This wall closes the back of a wet blasting chamber, and a mist separator is welded to its outside. Datum: the middle of its lower edge, seen from inside.
- Side walls at x = ±518; hopper at height 0, roof at 1145.
- Two slurry sockets with 48 mm shanks pass through at x = 210 and 370, height 1009.
- The separator is an open box against the wall, x = -360 to 0, height 237 to 1047, of 2 mm sheet. 600 m³/h of mist must enter it near its top, below a splash hood at 1027. Water on its floor must run back.
- A rubber curtain hangs inside on four M6 weld studs at x = ±115 and ±345, height 897. It covers the wall from 99 to 917.
- With its fan the separator weighs about 33 kg, centred 0.23 m behind the wall.
- Water and glass beads inside; the whole machine may weigh 700 kg.
- 50 a year.

Beads would soon strip paint from the inside, so the wall is 304, laser cut flat and welded in. The curtain takes stray blasting, and 2 mm is enough behind it. A third millimetre would add 1.036 x 1.145 x 0.001 x 7900 = 9.4 kg.

The separator doesn't ask for more either. Its 324 N x 0.23 m, over the box's height of 0.81 m, pulls with 92 N, spread along the welded edges.

The mist outlet is 320 x 70 mm with rounded corners. At 600 m³/h the air passes it at 0.167 / 0.0223 = 7.5 m/s. Its upper edge lies 20 mm below the hood's root, and its ends stay 18 mm inside the box's walls.

Low down, a slot of 120 x 10 drains the separator. Its lower edge is level with the box's inner floor, so no puddle stays, and the water comes out behind the curtain.

The sockets get 48.4 mm holes, and the studs 6.3 mm, which locate them for welding.

The part in OpenSCAD (millimetres):

```openscad
// Rear wall.

$fn = 96;

SHEET = 2;  // walls, hopper, beams, door; every bend has an inside radius of one thickness unless stated
HALF = 550;  // half the width and depth over the posts
LIP = 30;  // the walls stand this far behind the posts' faces
SHELL = HALF - LIP;
ROOM = SHELL - SHEET;
TOP = 2000;
CEILING = TOP - SHEET;
HOPPER_TOP = 853;
WALL_H = CEILING - HOPPER_TOP;
STUD_HOLE = 6.3;
CURTAIN_TOP = 1770;
CURTAIN_STRIP = [760, 40];
CURTAIN_STUDS = [-345, -115, 115, 345];
SOCKET_XS = [210, 370];
SOCKET_Z = 1862;
EXHAUST_X = -180;
EXHAUST_W = 360;
EXHAUST_Z = 1825;
DEMISTER_Z = 1495;
DEMISTER_H = 810;
DEMISTER_LOW = DEMISTER_Z - DEMISTER_H / 2;

module rounded_rectangle(width, height, radius) {
    offset(r = radius)
        square([width - 2 * radius, height - 2 * radius], center = true);
}

module slot(length, width) {
    hull()
        for (side = [-1, 1])
            translate([side * (length - width) / 2, 0])
                circle(d = width);
}

linear_extrude(height = SHEET)
    difference() {
        translate([-ROOM, 0])
            square([2 * ROOM, WALL_H]);
        for (x = SOCKET_XS)
            translate([x, SOCKET_Z - HOPPER_TOP])
                circle(r = 24.2);
        translate([EXHAUST_X, EXHAUST_Z - HOPPER_TOP])
            rounded_rectangle(EXHAUST_W - 40, 70, 10);  // mist outlet
        translate([EXHAUST_X, DEMISTER_LOW + SHEET + 5 - HOPPER_TOP])
            slot(120, 10);  // the demister drains back behind the curtain
        for (x = CURTAIN_STUDS)
            translate([x, CURTAIN_TOP - CURTAIN_STRIP[1] / 2 - HOPPER_TOP])
                circle(d = STUD_HOLE);
    }
```
